Tray of a toy's hand control. Datum: centre of its underside; x right, y toward the cable, z up.

Top shell and battery lid meet it at z = 20 on a 148 × 96 outline with 13 mm cut corners. The lid covers y below −4 and closes by sliding 8 mm toward +y; its front tab has a 10.2 × 2.2 eye at z = 16. Its snap tongue, 12 wide, crosses y = −4 with its underside at z = 35.8; a thumb presses it down to open the lid, and it must be stopped after 1.3 mm. Two R20 cells (34.2 × 61.5, nub 9 × 1.5) lie end to end at y = −26, z = 19.3. Contact plates, 14 × 0.4, stand at x = −69.9 and 61.5, from z = 8 to 28; a 10 mm coil on the left one presses with 12 N. A switch plate rests at z = 11.2. Screws, 2.9 × 12, pass through it at (±64, 22) into the top shell. A 6.6 × 1.1 cable leaves at y = 48, under the rim.

Children drop it and reverse cells. 20,000 a year.

The tray has to locate cells, contacts, lid and switchgear, so I mould all their seats into one ABS shell with 1.8 mm walls.

Four ribs, hollowed to the cells' radius, bed the cells. Each contact plate slides down between ribs, and a rib behind it takes the coil's 12 N. In front of it two lips leave a gap of 10.6 mm. The 9 mm nub passes and touches the right-hand plate; the flat end of a reversed cell does not. This guards the right-hand cell only. A left-hand cell reversed alone would still meet the coil with its nub: the pair gives 1.5 − 1.5 = 0 V and the toy stands still, but a fresh cell can then charge a spent one while a stick is held. The pole marks on the floor would be the only guard there. So two more ribs, 2.4 mm apart near x = 0, hold a 0.4 mm plastic sheet between the cells, with 2 mm of play along x for shorter cells. A slot in the sheet, 10.6 mm wide and open at the top, lets the left-hand cell's 1.5 mm nub through to the next cell; if that cell is reversed, two flat ends face each other and the sheet keeps them apart.

I ask for the sheet as a new piece, 26 mm high: 41 mm wide up to 14 mm from its foot and 30 mm wide above, with the lower front corner cut off by 3 mm to clear the bevel. Its slot is 15 mm deep, with its middle 19.6 mm from the front edge. Once the sheet is in, a hot tool closes the tops of the two ribs over its shoulders, so that it doesn't fall out with the cells.

A drop sets the length of the right-hand contact's ribs. Behind the plate there is room to end them at x = 67.5, about 4.5 mm short of the side wall, but there they would be too weak. If the box falls 1 m on that end and stops within 10 mm, two 95 g cells push with 0.19 × 100 × 9.81 = 186 N, 17.5 mm above the floor; on a section modulus of some 54 mm³ that is about 60 MPa, and ABS breaks near 45. So these ribs run on to x = 71.4, into the lid's lugs on the wall, as the left-hand ones do. Their section modulus is then some 118 mm³, which brings the stress down to 186 × 17.5 / 118 = 28 MPa even before the wall helps.

Two posts carry the switch plate at z = 11.2. Their screw heads sit in wells from below, at z = 8.7, so the underside stays flat. Lugs on the side walls rise 4 mm above the rim to lead the lid, and a 10 × 2 mm peg on the front enters its eye. The cable leaves through a 7.6 × 1.5 mm notch at the rim, which the top shell closes.

The two lugs at x = ±40 that locate the top shell start at z = 3.5, inside the bevel. From z = 4 they would leave a 0.47 mm undercut between them and the bevel below, and the mould's core would catch there.

The model, in build123d:

```python
"""Lower shell."""

import math
from build123d import *

DRAFT = 0.6
PLAY, END_PLAY = 0.1, 0.2
TAPPING_CLEAR = 3.1
BOX_W, BOX_D, BOX_CORNER, BOX_WALL, BOX_RIM = 148, 96, 13, 1.8, 20
BOX_SPLIT = -4
BOX_BEVEL = 4
COVER_TOP = 39
STICK_X = 40
STICK_Y = 22
RELIEF = 0.5
COLLAR_W, COLLAR_L, COLLAR_T = 14, 2, 1.5
BOX_SCREW_X, BOX_SCREW_Z = 64, 8.7
TONGUE_W = 12
TONGUE_T = 1.4
TONGUE_STROKE = 1.3
COVER_GUIDES, COVER_GUIDE_T, COVER_GUIDE_H = ((-34, -25), (-19.5, -11)), 1.6, 4  # lugs that lead the cover's side walls
LATCH_PEG_W = 10
LATCH_PEG_Z = 15
CELL_D = 34.2
CELL_L = 61.5
CELL_Y = -26
CELL_Z = 19.3
CELL_RIBS, CELL_RIB_H = (-45, -15, 15, 45), 10
SHEET_RIBS, SHEET_RIB_H = (-1.7, 2.1), 18  # a 0.4 sheet between them keeps a reversed cell off the next one
COIL_L = 8
TERMINAL_T = 0.4
TERMINAL_W = 14
TERMINAL_LOW = 8
TERMINAL_X = (-CELL_L - COIL_L - TERMINAL_T, CELL_L)  # minus, plus
HOLDER_T, HOLDER_TOP, LIP_GAP, POLE_MARK_AT, POLE_MARK_L = 1.4, 23, 10.6, (54, -9), 6
WIRE_D = 1.1
CARRIER_Z = 11.2


def slope(height):
    return abs(height) * math.tan(math.radians(DRAFT))


UPRIGHT = (Align.CENTER, Align.CENTER, Align.MIN)


def section(points, plane=Plane.XZ):
    with BuildSketch(plane) as sketch:
        Polygon(*points, align=None)
    return sketch.sketch


def oblong(x0, x1, y0, y1, z, radius=0):
    with BuildSketch(Plane.XY.offset(z)) as sketch:
        with Locations(((x0 + x1) / 2, (y0 + y1) / 2)):
            if radius:
                RectangleRounded(abs(x1 - x0), abs(y1 - y0), radius)
            else:
                Rectangle(abs(x1 - x0), abs(y1 - y0))
    return sketch.sketch


def block(x0, x1, y0, y1, root, tip, radius=0, mode=Mode.ADD, flat=""):
    """A pad or pocket that narrows by the draft from z = root to z = tip; the sides named in flat (x, X, y, Y) stay upright."""
    (x0, x1), (y0, y1) = sorted((x0, x1)), sorted((y0, y1))
    a, b, c, d = (0 if side in flat else slope(tip - root) for side in "xXyY")
    loft([oblong(x0, x1, y0, y1, root, radius), oblong(x0 + a, x1 - b, y0 + c, y1 - d, tip, radius)], ruled=True, mode=mode)


def post(places, d, root, tip, mode=Mode.ADD, draft=True):
    """Round posts, d across at z = root, that narrow toward z = tip."""
    with Locations(*[(x, y, min(root, tip)) for x, y in places]):
        if draft:
            ends = (d / 2, d / 2 - slope(tip - root))
            Cone(*(ends if root < tip else ends[::-1]), abs(tip - root), align=UPRIGHT, mode=mode)
        else:
            Cylinder(d / 2, abs(tip - root), align=UPRIGHT, mode=mode)


def bore(places, d, floor, mouth, draft=False):
    """Holes, d across at z = floor; long ones widen toward z = mouth."""
    post(places, d + 2 * slope(mouth - floor) * draft, mouth, floor, Mode.SUBTRACT, draft)


def cross_hole(start, way, d, length):
    with Locations(Plane(start, z_dir=way)):
        Cylinder(d / 2, length, align=UPRIGHT, mode=Mode.SUBTRACT)


def box_outline(z, y0, y1, side, front, back):
    """The box's plan between y0 and y1, drawn in by these amounts; the corners at its true ends are cut off."""
    x, low, high = BOX_W / 2 - side, y0 + front, y1 - back
    cut = lambda end: BOX_CORNER - side - end + math.sqrt(2) * min(side, end)
    points = [(x - cut(front), low), (x, low + cut(front))] if y0 == -BOX_D / 2 else [(x, low)]
    points += [(x, high - cut(back)), (x - cut(back), high)] if y1 == BOX_D / 2 else [(x, high)]
    return section(points + [(-a, b) for a, b in points[::-1]], Plane.XY.offset(z))


def tray_body(wall):
    """The lower shell's outer shape, or the room inside a wall of this thickness."""
    lean, ends = slope(BOX_RIM), (-BOX_D / 2, BOX_D / 2)
    levels = [(wall, BOX_BEVEL + lean + 0.4 * wall), (BOX_BEVEL + 0.4 * wall, lean + wall), (BOX_RIM, wall)]
    with BuildPart() as body:
        loft([box_outline(z, *ends, inset, inset, inset) for z, inset in levels], ruled=True)
    return body.part


BOX_SCREWS = [(-BOX_SCREW_X, STICK_Y), (BOX_SCREW_X, STICK_Y)]
CABLE_SLOT = (6 * WIRE_D + 1, WIRE_D + 0.4)


def terminal_holder(x, way):
    """Ribs round the terminal whose cell side lies at x; way points from the cells to it.

    At the plus end the two lips pass only a cell's nub, so the cell at that end makes no contact if it is put in the wrong way round.
    """
    floor, edge, back = BOX_WALL / 2, TERMINAL_W / 2 + 0.05, x + way * TERMINAL_T
    front, end = x - way * HOLDER_T, way * (BOX_W / 2 - BOX_WALL - COVER_GUIDE_T / 2)  # the cover's lugs back the ribs in a drop
    toward, away = "xX"[::way]
    block(back, end, CELL_Y - HOLDER_T / 2, CELL_Y + HOLDER_T / 2, floor, HOLDER_TOP, flat=toward)
    block(front, end, CELL_Y - HOLDER_T / 2, CELL_Y + HOLDER_T / 2, floor, TERMINAL_LOW)
    for side in (-1, 1):
        block(front, end, CELL_Y + side * edge, CELL_Y + side * (edge + HOLDER_T), floor, HOLDER_TOP)
        block(front, x - way * 0.05, CELL_Y + side * LIP_GAP / 2, CELL_Y + side * (edge + HOLDER_T), floor, HOLDER_TOP, flat=away)


def cover_guide(side, y0, y1):
    """A rib on the side wall that stands above the rim, bevelled to catch the cover."""
    wall, top = BOX_W / 2 - BOX_WALL, BOX_RIM + COVER_GUIDE_H
    inner, outer = side * (wall - COVER_GUIDE_T), side * (wall - END_PLAY)
    with BuildPart(mode=Mode.PRIVATE) as lug:
        block(inner, outer, y0, y1, BOX_WALL, top)
        extrude(section([(outer, top - 2.5), (outer, top), (outer - side, top)], Plane.XZ.offset(-y1)), y1 - y0, dir=(0, -1, 0), mode=Mode.SUBTRACT)
        block(outer - side * 0.5, side * (wall + BOX_WALL / 2), y0, y1, BOX_WALL, BOX_RIM)
    return lug.part


with BuildPart() as room:
    add(tray_body(BOX_WALL / 2))
    block(-BOX_W / 2, BOX_W / 2, -BOX_D / 2, 0, BOX_RIM, COVER_TOP)
with BuildPart() as fittings:
    block(-BOX_W / 2, BOX_W / 2, BOX_SPLIT - 0.2, BOX_SPLIT + 1.5, 0, BOX_RIM - 3)  # partition
    block(0.5 - TONGUE_W / 2, TONGUE_W / 2 - 0.5, BOX_SPLIT - 0.2, BOX_SPLIT + 1.5, 0, COVER_TOP - BOX_WALL - TONGUE_T - TONGUE_STROKE)  # post that stops the lid's tongue
    for x in CELL_RIBS:
        block(x - 0.7, x + 0.7, CELL_Y - 14, CELL_Y + 14, 0, CELL_RIB_H)
    for x in SHEET_RIBS:  # from the front wall to the tongue's post
        block(x - 0.7, x + 0.7, -BOX_D / 2, BOX_SPLIT + 1, 0, SHEET_RIB_H)
    cross_hole((-CELL_L, CELL_Y, CELL_Z), (1, 0, 0), CELL_D, 2 * CELL_L)
    for side in (-1, 1):
        terminal_holder(TERMINAL_X[side > 0] + TERMINAL_T * (side < 0), side)
        for guide in COVER_GUIDES:
            add(cover_guide(side, *guide))
    post(BOX_SCREWS, 9.4, 0, CARRIER_Z)
    add(room.part, mode=Mode.INTERSECT)
with BuildPart() as part:
    add(tray_body(0))
    block(-COLLAR_W / 2, COLLAR_W / 2, BOX_D / 2 - 1, BOX_D / 2 + COLLAR_L, BOX_RIM, BOX_RIM - CABLE_SLOT[1] - COLLAR_T, 0.5)
    add(tray_body(BOX_WALL), mode=Mode.SUBTRACT)
    add(fittings.part)
    for x in (-STICK_X, STICK_X):  # lugs that locate the upper shell; they start inside the bevel, which leaves no undercut
        block(x - 4, x + 4, BOX_D / 2 - BOX_WALL - 1.4, BOX_D / 2 - BOX_WALL / 2, BOX_BEVEL - 0.5, BOX_RIM)
        block(x - 3.8, x + 3.8, BOX_D / 2 - BOX_WALL - 1.2, BOX_D / 2 - BOX_WALL - PLAY, BOX_RIM, BOX_RIM + 2)
    block(-LATCH_PEG_W / 2, LATCH_PEG_W / 2, -BOX_D / 2 - BOX_WALL, -BOX_D / 2 + 1, LATCH_PEG_Z, LATCH_PEG_Z + 2, flat="xXyY")
    chamfer(part.faces().sort_by(Axis.Y)[0].edges(), 0.6)
    with BuildSketch(Plane.XY.offset(BOX_WALL)):  # the cells' poles
        with Locations(*[(side * POLE_MARK_AT[0], CELL_Y + POLE_MARK_AT[1]) for side in (-1, 1)]):
            Rectangle(POLE_MARK_L, 1)
        with Locations((POLE_MARK_AT[0], CELL_Y + POLE_MARK_AT[1])):
            Rectangle(1, POLE_MARK_L)
    extrude(amount=RELIEF)
    bore(BOX_SCREWS, 6.2, BOX_SCREW_Z, 0, draft=True)
    bore(BOX_SCREWS, TAPPING_CLEAR, BOX_SCREW_Z, CARRIER_Z)
    block(-CABLE_SLOT[0] / 2, CABLE_SLOT[0] / 2, BOX_D / 2 - 3, BOX_D / 2 + COLLAR_L + 1, BOX_RIM, BOX_RIM - CABLE_SLOT[1], mode=Mode.SUBTRACT)

result = part.part
```
